- Carries an ER25 collet with the user's part on the rotary spindle of an optical profiler. It comes off with the part and must return to the same place and angle.
- Datum: the spindle's axis; z = 0 on the chuck's face, positive toward the part.
- Chuck: 72 mm across, with a ground bore 20 mm wide and 10.5 mm deep. A 4 mm pin stands 4 mm out at 18 mm radius.
- A drawbar with an M8 thread, 2 to 14 mm from its collar, pulls the holder home from behind.
- Collet: 8° a side, 34 mm long, front at z = 70. Seated, it stands 11.7 mm out of a 25 mm taper mouth. Shanks up to 16 mm may reach in behind it.
- Collet nut: M32 x 1.5, tightened by spanner.
- Load: 30 N, centred at z = 107, in any position from 30° below level to 20° past upright.
- Volume: 40 a year.

Repeatable seating decides the shape. A 19.98 mm pilot centres the holder in the 20 mm bore, a broad foot squares it, and a reamed hole over the pin sets the angle. The part tips it with 30 x 0.107 = 3.2 N m. On a foot 54 mm square, a pull of 3.2/0.027 = 119 N keeps it seated when level, and a few newtons more when the part hangs below level.

I turn it from 42CrMo4, nitride it against wear from frequent changes, and grind its fits afterwards.

The taper's mouth lies at 70 - 11.7 = 58.3 mm. The taper is 29 mm deep, and a straight 16.8 mm bore continues to 45 mm, room for a 16 mm shank. The M8 thread for the drawbar runs through the pilot into the foot.

The M32 thread is 14 mm long and ends in a round groove of 29 mm, below its core, where the tool runs out. Two flats, 27 mm apart, take a spanner while the nut is tightened, so that this torque does not load the small pin. At least 4 mm of wall remains beside the taper there.

The model, in CadQuery:

```python
"""Collet holder. z = 0 is the face that lies on the chuck."""

import math
import cadquery as cq

EDGE = 0.5  # broken edge and lead-in
ROOT_R = 1  # inside corners of hardened pieces
PIN_FIT = 0.02
SLIP = 0.02
REAM_STOCK, REAM_ROOM = 0.2, 1  # a blind reamed hole is drilled so much smaller and deeper
PITCH = {2: 0.4, 2.5: 0.45, 3: 0.5, 4: 0.7, 5: 0.8, 6: 1, 8: 1.25, 10: 1.5}
A_FLANGE_X = (-144, -137)
CHUCK_D = 72
CHUCK_X = (A_FLANGE_X[1], -107)
PALLET_W, PALLET_T = 54, 10
HOLDER_PILOT, HOLDER_PILOT_L, HOLDER_PIN_R = 20, 10, 18
DRAWBAR_THREAD = 8
ER_MOUTH, ER_DEPTH, ER_THREAD, ER_PITCH, ER_ANGLE, ER_MOUTH_X = 25, 29, 32, 1.5, 8, -48.7  # ER25 chuck
HOLDER_L, HOLDER_THREAD_L, HOLDER_RELIEF, HOLDER_ROOM, HOLDER_TAPPED = ER_MOUTH_X - CHUCK_X[1], 14, 4, 45, 7
HOLDER_FLATS, HOLDER_FLATS_Z = 27, (HOLDER_L - 34, HOLDER_L - 22)  # for a spanner
DOWEL_D, DOWEL_L, DOWEL_HELD = 4, 12, 8


def er_taper(depth):
    return ER_MOUTH - 2 * depth * math.tan(math.radians(ER_ANGLE))


threaded = HOLDER_L - HOLDER_THREAD_L
pilot_r = (HOLDER_PILOT - SLIP) / 2
thread_r = ER_THREAD / 2

# Turned body with its square foot
holder = (
    cq.Workplane("XZ")
    .moveTo(0, -HOLDER_PILOT_L)
    .lineTo(pilot_r - EDGE, -HOLDER_PILOT_L)
    .lineTo(pilot_r, -HOLDER_PILOT_L + EDGE)
    .lineTo(pilot_r, -EDGE)
    .tangentArcPoint((EDGE, EDGE))
    .lineTo(CHUCK_D / 2, 0)
    .lineTo(CHUCK_D / 2, PALLET_T)
    .lineTo(thread_r + EDGE, PALLET_T)
    .tangentArcPoint((-EDGE, EDGE))
    .lineTo(thread_r, HOLDER_L - EDGE)
    .lineTo(thread_r - EDGE, HOLDER_L)
    .lineTo(0, HOLDER_L)
    .close()
    .revolve(360, (0, 0, 0), (0, 1, 0))
    .intersect(cq.Workplane("XY").box(PALLET_W, PALLET_W, 4 * HOLDER_L))
)

# Thread relief with a half-round floor
relief = (
    cq.Workplane("XZ")
    .moveTo(thread_r - ER_PITCH + HOLDER_RELIEF / 2, threaded - HOLDER_RELIEF / 2)
    .circle(HOLDER_RELIEF / 2)
    .revolve(360, (0, 0, 0), (0, 1, 0))
)
holder = holder.cut(relief)

# ER25 chuck
room_r = er_taper(ER_DEPTH) / 2
seat = (
    cq.Workplane("XZ")
    .moveTo(0, HOLDER_L - HOLDER_ROOM)
    .lineTo(room_r - ROOT_R, HOLDER_L - HOLDER_ROOM)
    .tangentArcPoint((ROOT_R, ROOT_R))
    .lineTo(room_r, HOLDER_L - ER_DEPTH)
    .lineTo(ER_MOUTH / 2, HOLDER_L)
    .lineTo(0, HOLDER_L)
    .close()
    .revolve(360, (0, 0, 0), (0, 1, 0))
)
holder = holder.cut(seat)

# Drawbar thread
holder = holder.faces("<Z").workplane().hole(DRAWBAR_THREAD - PITCH[DRAWBAR_THREAD])
holder = holder.faces("<Z").workplane().hole(DRAWBAR_THREAD, HOLDER_PILOT_L + HOLDER_TAPPED)

# Spanner flats
flat = (
    cq.Workplane("XY")
    .box(2 * CHUCK_D, ER_THREAD - HOLDER_FLATS / 2, HOLDER_FLATS_Z[1] - HOLDER_FLATS_Z[0])
    .edges("|X")
    .fillet(ROOT_R)
)
for side in (-1, 1):
    holder = holder.cut(flat.translate((0, side * (ER_THREAD + HOLDER_FLATS / 2) / 2, sum(HOLDER_FLATS_Z) / 2)))

# Reamed hole for the dowel in the chuck
pin_depth = DOWEL_L - DOWEL_HELD + EDGE
pin_at = cq.Workplane("XY").center(HOLDER_PIN_R, 0)
holder = holder.cut(pin_at.circle((DOWEL_D - REAM_STOCK) / 2).extrude(pin_depth + REAM_ROOM))
holder = holder.cut(pin_at.circle((DOWEL_D + PIN_FIT) / 2).extrude(pin_depth, combine=False))

result = holder
```
